Inside a sealed robot hull, this part carries the power electronics and leads their heat to the walls.

From its centre (x across, y aft), in mm:
- Four ledges on the walls support it from x = ±180 outward, y = ±22 to ±98. M6 threads at x = ±190, y = ±34 and ±86.
- Motor driver, 130 x 190: M5 at (±55, ±88). It sheds its heat downward, assumed 100 W.
- Other M5 points: (-166, -64), (-166, 44), (-116, 1), (-116, 69), (-140, -80), (-92, -80), (80, 45), (144, 45).
- Circuit board: M3 at x = 83 and 173, y = -87 and -3.
- All M5 screws are 14 long, through 6 mm feet.
- Room: x = ±205; y = -106 to 105.
- About 3 kg of units, with vibration. No access from below.
- 60 a year.

Heat decides this part more than weight does. From the driver's edge to the ledges is 115 mm. In 6061 aluminium, 8 mm thick and 196 mm wide, 100 W split both ways costs about 22 K. A 3 mm sheet would cost nearly 60 K.

The same thickness lets every unit with feet screw into the plate itself. An M5 x 14 screw passes a 6 mm foot and fills the 8 mm thread without standing out below, so no nuts are needed where no hand can reach. There are twelve M5 and four M3 threads.

At 400 x 196 mm the tray overlaps each ledge by 20 mm, which gives the heat about 6,000 mm² of contact. Eight 6.8 mm holes take the M6 screws.

The plate is flat and laser-cut. The thread holes are then drilled, 4.2 mm for M5 and 2.5 mm for M3, and tapped, because a laser cuts no clean 2.5 mm hole through 8 mm aluminium. A changed set of units needs only a new hole pattern. It stays bare, so the tray adds no coating to the heat's path.

The part in FreeCAD (millimetres):

```python
"""Tray. Carries the electrics, and spreads the driver's heat to the hull's walls."""

import FreeCAD as App
import Part
from FreeCAD import Vector

CLEAR = {3: 3.2, 4: 4.5, 5: 5.5, 6: 6.8, 8: 9.0, 10: 11.0, 12: 13.0}
TRAY = (400, 196, 8)
LEDGE_X = 190
TRAY_LEDGE_YS = (-60, 60)
TRAY_LEDGE_HOLES = (-26, 26)
TRAY_HOLES = [(way * LEDGE_X, y + hole) for way in (-1, 1) for y in TRAY_LEDGE_YS for hole in TRAY_LEDGE_HOLES]
DRIVER_AT = (0, 0)
FUSE_AT = (-166, -10)
CONTACTOR_AT = (-116, 35)
AUX_FUSE_AT = (-116, -80)
CONVERTER_AT = (112, 45)
BOARD_AT = (128, -45)
BOARD_HOLES = [(x, y) for x in (-45, 45) for y in (-42, 42)]
FEET = {  # unit: its place on the tray, screw size, thickness of its feet, holes
    "Dual servo driver": (DRIVER_AT, 5, 6, [(x, y) for x in (-55, 55) for y in (-88, 88)]),
    "Main fuse": (FUSE_AT, 5, 6, [(0, -54), (0, 54)]),
    "Contactor": (CONTACTOR_AT, 5, 6, [(0, -34), (0, 34)]),
    "Control fuse": (AUX_FUSE_AT, 5, 6, [(-24, 0), (24, 0)]),
    "Converter": (CONVERTER_AT, 5, 6, [(-32, 0), (32, 0)]),
}


def tray_threads():
    """(size, x, y) of the tray's tapped holes."""
    units = [(at, size, holes) for at, size, _, holes in FEET.values()] + [(BOARD_AT, 3, BOARD_HOLES)]
    return [(size, at[0] + x, at[1] + y) for at, size, holes in units for x, y in holes]


def hole(diameter, x, y):
    return Part.makeCylinder(diameter / 2, TRAY[2] + 2, Vector(x, y, -1))


tray = Part.makeBox(*TRAY, Vector(-TRAY[0] / 2, -TRAY[1] / 2, 0))
tray = tray.makeFillet(5, [e for e in tray.Edges if e.BoundBox.ZLength > TRAY[2] / 2])
holes = [hole(CLEAR[6], x, y) for x, y in TRAY_HOLES]
holes += [hole(size, x, y) for size, x, y in tray_threads()]
tray = tray.cut(holes)

result = tray
Part.show(result)
```
